Our drawout breaker earths itself through a sprung jaw that grips a blade in the cell. Please design the pin that holds the jaw together and passes on the spring's force.

From the top down, the pin goes through a compression spring (22 outside, 17 inside, 22 long as fitted), a fixed copper bracket 4 thick, a spacer 5 thick and the moving copper finger, 4 thick. All three plates have 8.5 holes. The spring stands on the bracket and must pull the finger up from below with about 155 N. The blade pushes the finger down by 1 mm, and the pin goes with it. The blade's slot is 14 wide and passes either side of the pin. The jaw must come apart for cleaning. Indoors, 400 a year.

The spring's bore is 17. An M8 bolt head, 13 across flats, or even a standard M8 washer of 16, would drop into it. So I turn the pin with its own head, 23 wide and 3 thick, which covers the whole spring.

The shank is 8, loose enough in the 8.5 holes to slide as the finger gives, and it clears the blade's 14 slot. Spring and plates add up to 35. The shank is 46 long, so an M8 lock nut 9.2 high fits below the finger with about 2 to spare. The last 14 is threaded. A lock nut stays put although the joint moves. But it takes up to 6 N m to turn, the spring's friction holds the pin with only about 0.3 N m, and a plain round head would give a tool no hold. So the head has a screwdriver slot right across the top, 2 wide and 1.5 deep; the 1.5 left under it is ample for this spring. On the breaker there is about 100 free above the head, which is room for a screwdriver bit in a ratchet handle.

Stress is trivial: about 170 N with the blade in, under 5 MPa in the thread. Free-cutting steel is therefore enough, and it turns and threads quickly. Zinc plated.

The model, in CadQuery:

```python
"""Earth pin."""

import cadquery as cq

PLATE = 4
EARTH_SPRING_L = 22
EARTH_THREAD_L = 14
EARTH_GAP = 5

result = (
    cq.Workplane("XY")
    .circle(23 / 2)
    .extrude(3)
    .faces("<Z")
    .workplane()
    .circle(8 / 2)
    .extrude(EARTH_SPRING_L + 2 * PLATE + EARTH_GAP + EARTH_THREAD_L - 3)
    .faces("<Z or >Z")
    .edges()
    .chamfer(0.6)
    # Screwdriver slot, to hold the pin while the lock nut turns
    .faces(">Z")
    .workplane()
    .rect(30, 2)
    .cutBlind(-1.5)
)
```
